- Keeps the motor's permanent magnet apart from a laminated bearing ring on a pump shaft. Two per pump, 1,000 a year.
- The shaft seat is 31.98 mm across. The spacer is pushed along it, not pressed.
- From one end face as datum, the neighbours stand 15 mm apart: on one side the laminated ring, 44 mm outside; on the other the magnet in its sleeve, also 44 mm outside. A nut clamps the whole row.
- The motor around it has a 46 mm bore. The resin of the magnetic bearing has one of 45.2 mm, and reaches 3.8 mm over the spacer's end at the laminated ring. The shaft can move 0.15 mm sideways.
- The magnet's field must not find an easy path into the bearing ring.
- 27,000 rpm, up to 120 °C, traces of corrosive gas.

A steel spacer that carries flux would lead the magnet's field straight into the bearing ring, so this one is stainless 304, which is practically non-magnetic and also stands the gas. It is turned from hollow bar and passivated.

The bore is 32 mm, with 0.02 mm of play on the seat, so it slides on by hand yet stays nearly centred. The length is the 15 mm between its neighbours.

I make the outside 44 mm, flush with both neighbours. Its faces then bear on the magnet and on the end of the sleeve alike, and 1 mm stays free to the motor's bore and 0.6 mm to the bearing's resin, both well over the shaft's 0.15 mm of travel. Spinning is no problem: at the rim 7,900 × 62² gives 30 MPa. All edges have 0.3 mm chamfers.

CAD program (FreeCAD, mm):

```python
"""Shaft spacer."""

import FreeCAD as App
import Part
from FreeCAD import Vector

TARGET_R = 22
SHAFT_R = 16
SHAFT_SPACER_H = 15


def ring(inner, outer, height, edge=0.5):
    """Ring about z with all four rims chamfered, turned from its half section."""
    points = [
        (inner + edge, 0),
        (outer - edge, 0),
        (outer, edge),
        (outer, height - edge),
        (outer - edge, height),
        (inner + edge, height),
        (inner, height - edge),
        (inner, edge),
    ]
    section = Part.makePolygon([Vector(r, 0, z) for r, z in points + points[:1]])
    return Part.Face(section).revolve(Vector(0, 0, 0), Vector(0, 0, 1), 360)


SHAFT_SPACER = ring(SHAFT_R, TARGET_R, SHAFT_SPACER_H, 0.3)

result = SHAFT_SPACER
Part.show(result)
```
